A stack of disc springs clamps the cutter in a high-speed spindle, and it needs a seat on the end of the shaft. The shaft's end face is flat from a 4 mm bore out to 7.4 mm diameter. The first disc presses with its outer rim, at about 7.8 mm. The whole sits in an 8.02 mm bore, and a 3.8 mm drawbar passes through the middle. From the shaft's end to the drawbar nut there is 14.0 mm, of which the stack should take 12.6 mm to give 294 N. Its rate is about 180 N per mm and its free length varies. At tool release the load rises to 420 N. Everything turns at up to 80,000 rpm, lightly greased. The need is 1,000 a year.

The disc's rim presses outside the flat of the shaft's end, so it can't bear on the shaft directly. A plain ring carries the load inward, and it also sets the force. At 180 N per mm, 0.1 mm of thickness changes the clamping force by 18 N, so each ring is ground to suit its own stack. The nominal thickness is 1.4 mm.

It is turned from 100Cr6 and hardened to 58 HRC, since the rim works on it at each tool change. The outside is 8.00 mm, which centres it in the 8.02 mm bore and keeps it from adding imbalance. The 4.2 mm hole clears the drawbar by 0.2 mm all round.

The model, in OpenSCAD:

```openscad
// Spring seat.

$fn = 96;

DISC_OD = 8;
DISC_ID = 4.2;
SEAT_T = 1.4;  // nominal; each seat is ground to suit its stack of discs, and so sets the clamping force

eps = 0.01;

difference() {
    cylinder(d = DISC_OD, h = SEAT_T);
    translate([0, 0, -eps])
        cylinder(d = DISC_ID, h = SEAT_T + 2 * eps);
}
```
